This link joins a heavy robot's elbow to its wrist and houses the drives between them; 150 a year. From the point where the elbow axis crosses its middle plane, the elbow reducer seats 220 mm to one side (335 mm spigot, twenty M12 on 366 mm) and its motor plate 150 mm to the other, with a shaft and gears between, while on an axis 195 mm higher come the roll reducer 950 mm ahead (245 mm spigot, sixteen M10 on 276 mm, 300 mm flange), concentric shafts up to 65 mm thick, their 100 × 10 mm bearing 82 mm behind, and a motor plate 187 mm behind, whose pinions reach 118 mm sideways, 110 mm down and 116 mm up from that axis. It takes 17.5 kN m of bending at the elbow, falling to nothing 2.0 m ahead, must sag little, and holds grease. It also carries the elbow's two stop buffers (M8, 250 mm from the elbow axis and 190 mm to the reducer's side), an M24 locking thread, a lifting eye (two M12), five pads for outside cables (two M8 each, 76 mm apart), a distribution box (two M6, 144 mm apart), and a clamp (two M6, 72 mm apart) for the cables that cross the elbow in a loop.

Three hollow rooms meet here: a long tube, a gearbox and a crosswise tunnel. A cored sand casting makes them in one piece, and at 150 a year a pattern pays where a weldment's many seams would not. Ductile iron is 2.4 times as stiff as aluminium, and sag matters more than strength.

The tube is 300 mm across at its ends, to match the roll reducer's flange, and 274 mm at its waist, with a 15 mm wall. The waist begins 340 mm ahead, where 14.5 kN m gives 14.5 × 10⁶ / 750,000 = 19 MPa.

The gearbox is round above and square below, because the two lower pinions reach into its corners. Its 24 mm rim takes the motor plate's M10 threads. A 144 mm tunnel leads the elbow's input shaft across. A wall between gearbox and tube carries the shafts' bearing.

Both reducer seats and the motor faces have 3 mm of stock and are milled.

CAD program (CadQuery, mm):

```python
"""Forearm."""

import math
import cadquery as cq


def polar(radius, angle):
    return radius * math.cos(math.radians(angle)), radius * math.sin(math.radians(angle))


def ring(count, circle, start=0):
    return [polar(circle / 2, start + 360 * k / count) for k in range(count)]


def sector(r0, r1, a0, a1):
    """The outline of a stop lug between two radial faces."""
    return [polar(r, a0 + (a1 - a0) * t) for r, ts in ((r0, (0, 0.25, 0.5, 0.75, 1)), (r1, (1, 0.75, 0.5, 0.25, 0))) for t in ts]


def tangent(angle):
    """The way round a crosswise axis, forward toward up, at that angle."""
    return cq.Vector(-math.sin(math.radians(angle)), 0, math.cos(math.radians(angle)))


stock = 3  # left on cast faces that are machined
press = 0.012
lead_in, edge_break = 0.8, 0.5
plug_m, plug_pitch, plug_length = 14, 1.5, 8  # taper plugs DIN 906, in pairs: one to fill a grease room by, one to let the old grease out
buffer_m = 8
buffer_stud = 14


def cored(d):
    return d - 2 * stock


elbow_offset = 195
spigot = {3: 335, 4: 245}  # of each case, by axis
b6816_outer, b6816_width = 100, 10  # sealed ball bearing 6816-2RS, 80 x 100 x 10
saddle_spots = [(s * 36, 0) for s in (1, -1)]
j3_face = -290
loop_pad = (92, 28)
j3_stop_radius, j3_stop_y, j3_lug_angles = 250, -190, (28, 88)
j3_case_spots = ring(20, 366, 9)
fore_rear, fore_front, gearbox_front, gearbox_wall = -187, 950, -82, 22
fore_r, waist_r, fore_wall, waist = 150, 137, 15, (250, 340, 690, 885)
gearbox_half, gearbox_bottom, gearbox_corner, gearbox_rim = 146, -145, 25, 24  # about the tube's axis
j3_ring_d, j3_seat, j3_ring_back, j3_room_back = 416, j3_face + 70, -120, -138
tunnel_at, tunnel_d, tunnel_bore, j3_plate_y = (-32, 0), 184, 144, 150
j3_pad_at, j3_pad_size, j3_pad_corner, j3_plate_dowels = (-54, 0), (208, 192), 22, [(-146, 0), (-14, 85)]
j3_plate_spots = [(-146, -36), (-146, 36), (-54, -85), (-54, 85), (32, -68), (32, 68)]
j3_lugs, j3_lug_out = [sector(200, 272, a, a + 13) for a in (j3_lug_angles[0], j3_lug_angles[1] - 13)], -214
lock_at, lock_d, lock_y = polar(228, 60), 64, -205
fore_pads, fore_pad_size, fore_pad_pitch = [(-84, 351), (84, 351), (165, 351), (603, 340), (703, 340)], (36, 112), 76
eye_lug, eye_lug_top, eye_y = ((140, 225), (-192, -90)), 305, -155
lift_eye_spots = [(157, eye_y), (183, eye_y)]
motor_plate_spots = [polar(137, a) for a in (8, 42, 138, 172)] + [(s * 134, -100) for s in (1, -1)] + [(y, -133) for y in (-72, 72)]
motor_plate_dowels = [polar(137, 25), (-134, -25)]
j4_case_spots = ring(16, 276, 11.25)
junction_at = (-158, 36)
junction_pitch = 144
junction_feet = [(0, s * junction_pitch / 2) for s in (1, -1)]
fore_clamp_x, fore_clamp_at, fore_rib_t = -130, (0, -66), 14  # the clamp for the cable loop across the elbow, on a rib behind the tunnel and under the distribution box
gearbox_plug_at, j3_plug_at = [(-132, 140), (-132, 215)], [polar(150, a) for a in (0, -80)]


def across_tube(x):
    """The workplane across the tube's axis."""
    return cq.Workplane("YZ", origin=(x, 0, elbow_offset))


def across_y(y):
    """The (x, z) workplane at y; it faces -y."""
    return cq.Workplane("XZ", origin=(0, y, 0))


def drum(centre, d, start, end):
    """A cylinder along y."""
    return across_y(end).moveTo(*centre).circle(d / 2).extrude(end - start)


def spun(outline, x=0):
    """Revolves (radius, y) points about a crosswise axis."""
    points = [(0, outline[0][1]), *outline, (0, outline[-1][1])]
    return cq.Workplane("XY", origin=(x, 0, 0)).polyline(points).close().revolve(360, (0, 0, 0), (0, 1, 0))


def bored(at, way, d, depth, edge=lead_in):
    """The cutter for a bore with a chamfered mouth."""
    r = d / 2
    tool = (
        cq.Workplane("XZ")
        .polyline([(0, 0), (r + edge, 0), (r, edge), (r, depth), (0, depth)])
        .close()
        .revolve(360, (0, 0, 0), (0, 1, 0))
    )
    return cq.Workplane(obj=tool.val().moved(cq.Plane(origin=at, normal=way).location))


def gearbox_outline(x, inset=0):
    """Round above and square below, about the tube's axis."""
    r, half, bottom = fore_r - inset, gearbox_half - inset, gearbox_bottom + inset
    shoulder = math.sqrt(r * r - half * half)
    return (
        across_tube(x)
        .moveTo(half, shoulder)
        .threePointArc((0, r), (-half, shoulder))
        .lineTo(-half, bottom + gearbox_corner)
        .tangentArcPoint((gearbox_corner, -gearbox_corner))
        .lineTo(half - gearbox_corner, bottom)
        .tangentArcPoint((gearbox_corner, gearbox_corner))
        .close()
    )


def tube_body(wall, start, end):
    """The waisted tube, or the room in it."""
    outer, inner = fore_r - wall, waist_r - wall
    tube = (
        cq.Workplane("XZ", origin=(0, 0, elbow_offset))
        .moveTo(start, 0)
        .lineTo(start, outer)
        .lineTo(waist[0], outer)
        .spline([(waist[1], inner)], tangents=[(1, 0), (1, 0)], includeCurrent=True)
        .lineTo(waist[2], inner)
        .spline([(waist[3], outer)], tangents=[(1, 0), (1, 0.05)], includeCurrent=True)
        .lineTo(end, outer)
        .lineTo(end, 0)
        .close()
        .revolve(360, (0, 0, 0), (1, 0, 0))
    )
    return cq.Workplane(obj=cq.Solid.makeSolid(tube.shells().val()))


def fore_pad(x, z, height):
    return cq.Workplane("XY", origin=(x, 0, z - height)).slot2D(fore_pad_size[1], fore_pad_size[0], 90).extrude(height)


def forearm_casting():
    wall_front = gearbox_front + gearbox_wall
    gearbox_rear = fore_rear - stock
    # the tube runs on as the gearbox's round top, between flat sides and over a square bottom
    body = tube_body(0, gearbox_rear, fore_front + stock)
    body = body.cut(
        across_tube(gearbox_rear - 10)
        .rect(2 * fore_r + 20, 2 * fore_r + 20)
        .moveTo(0, gearbox_bottom + fore_r)
        .rect(2 * gearbox_half, 2 * fore_r)
        .extrude(wall_front - gearbox_rear + 10)
    )
    body = body.union(
        across_tube(gearbox_rear)
        .moveTo(0, gearbox_bottom / 2)
        .rect(2 * gearbox_half, -gearbox_bottom)
        .extrude(wall_front - gearbox_rear)
        .edges("|X and <Z")
        .fillet(gearbox_corner)
    )
    # the ring for the J3 reducer with its two stop lugs, and the tunnel to the J3 motor
    body = body.union(spun([
        (j3_ring_d / 2 - 8, j3_seat - stock),
        (j3_ring_d / 2 - 8, j3_seat + 2),
        (j3_ring_d / 2, j3_seat + 6),
        (j3_ring_d / 2, j3_ring_back - 40),
        (j3_ring_d / 2 - 24, j3_ring_back),
    ]))
    body = body.union(spun([
        (tunnel_d / 2 + 45, j3_ring_back - 1),
        (tunnel_d / 2, j3_ring_back + 70),
        (tunnel_d / 2, j3_plate_y - 20),
    ], tunnel_at[0]))
    body = body.union(
        across_y(j3_plate_y + stock).moveTo(*j3_pad_at).rect(*j3_pad_size).extrude(28 + stock).edges("|Y").fillet(j3_pad_corner)
    )
    for lug in j3_lugs:
        body = body.union(across_y(j3_ring_back + 20).polyline(lug).close().extrude(j3_ring_back + 20 - j3_lug_out))
    body = body.union(drum(lock_at, lock_d, lock_y, j3_ring_back))
    body = body.union(  # for the loop's clamp
        cq.Workplane("YZ", origin=(fore_clamp_x, *fore_clamp_at)).slot2D(loop_pad[0], fore_rib_t).extrude(tunnel_at[0] - fore_clamp_x)
    )
    (x0, x1), (y0, y1) = eye_lug
    body = body.union(
        cq.Workplane("YZ", origin=(x0, 0, 0))
        .polyline([(y0, eye_lug_top), (y0, eye_lug_top - 30), (-fore_r + 12, elbow_offset + 40), (y1, elbow_offset + 40), (y1, eye_lug_top)])
        .close()
        .extrude(x1 - x0)
    )
    for x, z in fore_pads:
        body = body.union(fore_pad(x, z, 32))
    # cored rooms: the tube, the wrist drives' gearbox, the J3 reducer and its gears
    room = (
        tube_body(fore_wall, wall_front, fore_front - 45)
        .cut(drum((0, 0), j3_ring_d - 40, j3_seat, j3_ring_back + 1))
        .cut(drum(tunnel_at, tunnel_d - 6, j3_seat, j3_plate_y))
    )
    for x, z in fore_pads:
        room = room.cut(fore_pad(x, z, 26))
    return (
        body.cut(room)
        .cut(across_tube(fore_front - 50).circle(cored(spigot[4]) / 2).extrude(60))
        .cut(gearbox_outline(fore_rear - 10, gearbox_rim).extrude(gearbox_front - fore_rear + 10))
        .cut(across_tube(gearbox_front - 1).circle(cored(b6816_outer) / 2).extrude(gearbox_wall + 2))
        .cut(drum((0, 0), cored(spigot[3]), j3_seat - 10, j3_room_back))
        .cut(drum(tunnel_at, tunnel_bore, j3_room_back - 1, j3_plate_y + 10))
    )


forearm = forearm_casting()
forearm = forearm.cut(gearbox_outline(fore_rear - 2 * stock, 5).offset2D(10).extrude(2 * stock))

# Faces and seats first, then the holes.
forearm = (
    forearm
    .cut(bored((gearbox_front, 0, elbow_offset), (1, 0, 0), b6816_outer - press, b6816_width))
    .cut(across_tube(fore_front).circle(fore_r + 3).extrude(stock + 1))
    .cut(bored((fore_front, 0, elbow_offset), (-1, 0, 0), spigot[4], 26))
    .cut(across_y(j3_seat).circle((j3_ring_d - 12) / 2).extrude(stock + 1))
    .cut(bored((0, j3_seat, 0), (0, 1, 0), spigot[3], 26))
    .cut(
        cq.Workplane("XY")
        .box(j3_pad_size[0] + 6, stock + 1, j3_pad_size[1] + 6, centered=(True, False, True))
        .translate((j3_pad_at[0], j3_plate_y, j3_pad_at[1]))
    )
)

forearm = (
    forearm
    .cut(across_tube(fore_rear).pushPoints(motor_plate_spots).circle(10 / 2).extrude(20))
    .cut(across_tube(fore_rear).pushPoints(motor_plate_dowels).circle(8 / 2).extrude(14))
    .cut(across_tube(fore_front).pushPoints(j4_case_spots).circle(10 / 2).extrude(-22))
    .cut(across_y(j3_seat).pushPoints(j3_case_spots).circle(12 / 2).extrude(-24))
    .cut(across_y(j3_plate_y).pushPoints(j3_plate_spots).circle(8 / 2).extrude(16))
    .cut(across_y(j3_plate_y).pushPoints(j3_plate_dowels).circle(8 / 2).extrude(14))
    .cut(bored((lock_at[0], lock_y, lock_at[1]), (0, 1, 0), 24, 40, edge_break))
    .cut(cq.Workplane("XY", origin=(0, 0, eye_lug_top)).pushPoints(lift_eye_spots).circle(12 / 2).extrude(-23))
)
for x, z in fore_pads:
    for s in (1, -1):
        forearm = forearm.cut(bored((x, s * fore_pad_pitch / 2, z), (0, 0, -1), 8, 10, edge_break))
forearm = (
    forearm
    .cut(cq.Workplane("XY", origin=(*junction_at, elbow_offset + gearbox_bottom)).pushPoints(junction_feet).circle(6 / 2).extrude(12))
    .cut(cq.Workplane("YZ", origin=(fore_clamp_x, *fore_clamp_at)).pushPoints(saddle_spots).circle(6 / 2).extrude(11))
)
for y, spots, wall in ((gearbox_half, gearbox_plug_at, gearbox_rim + 1), (j3_ring_back, j3_plug_at, j3_ring_back - j3_room_back + 1)):
    forearm = forearm.cut(across_y(y).pushPoints(spots).circle(plug_m / 2).extrude(plug_length + 4))
    forearm = forearm.cut(across_y(y).pushPoints(spots).circle((plug_m - plug_pitch) / 2).extrude(wall))
for a, s in zip(j3_lug_angles, (1, -1)):
    x, z = polar(j3_stop_radius, a)
    face = cq.Plane(origin=(x, j3_stop_y, z), normal=tangent(a) * s)
    forearm = forearm.cut(cq.Workplane(face).circle(buffer_m / 2).extrude(buffer_stud + 2))

# the rims of the front, the J3 seat and the J3 motor's pad are chamfered
rims = [edge for side in (">X", "<Y", ">Y") for edge in forearm.faces(side).val().outerWire().Edges()]
result = forearm.newObject(rims).chamfer(edge_break)
```
